- Stops a cart's pivot pin from walking out or turning, yet lets a fitter free it with a hand key.
- Datum: the pin's axis, at the outer face of the lug that supports it.
- Pin: 20 mm, standing 11 mm out of the lug. A cross slot 5.3 mm wide starts just inside the lug's face; its floor lies 5.85 mm above the axis.
- Lug: two M6 threads, 16 mm above the axis and 15 mm to either side.
- The lug's front edge is 26 mm ahead of the axis; a bulkhead stands 35 mm behind it.
- Loads from bush friction: about 0.5 kN along the pin and 5 N m of turning.
- Dry, with dust from the floor. 1,200 a year.

A flat plate lying in the pin's slot blocks both movements at once: its faces stop the pin sliding, and its straight edge stops it turning. I make it 5 mm thick, which leaves 0.3 mm in the slot.

Its lower edge sits 6 mm above the axis, so it reaches 4 mm into the pin along a 16 mm chord. When the pin pushes outward, the plate bends between its two screws, 30 mm apart. The 0.5 kN in the middle makes 3.75 N m, or about 45 MPa in the 20 x 5 mm section, so plain S355 will do.

The outline is 48 x 20 mm. That leaves 9 mm from each hole's centre to the ends and stays within the lug's front edge. The holes are 6.6 mm, for M6.

It is laser-cut, tumbled and zinc plated. Plating suits a piece that is unscrewed at each repair better than paint, which would chip under the screw heads.

The model, in CadQuery:

```python
"""Pin keeper. Drawn about the pin's axis, with x up and z outward from the lug's face."""

import cadquery as cq

CLEAR = {3: 3.4, 4: 4.5, 5: 5.5, 6: 6.6, 10: 11}
KEEPER = (48, 20)
KEEPER_T = 5
KEEPER_PITCH = 30
KEEPER_RISE = 16


def about(size, centre=0):
    return (centre - size / 2, centre + size / 2)


KEEPER_HOLES = [(KEEPER_RISE, y) for y in about(KEEPER_PITCH)]

keeper = (
    cq.Workplane("XY")
    .center(KEEPER_RISE, 0)
    .rect(KEEPER[1], KEEPER[0])
    .extrude(KEEPER_T)
    .edges("|Z")
    .fillet(3)
)
holes = cq.Workplane("XY").pushPoints(KEEPER_HOLES).circle(CLEAR[6] / 2).extrude(KEEPER_T)

result = keeper.cut(holes)
```
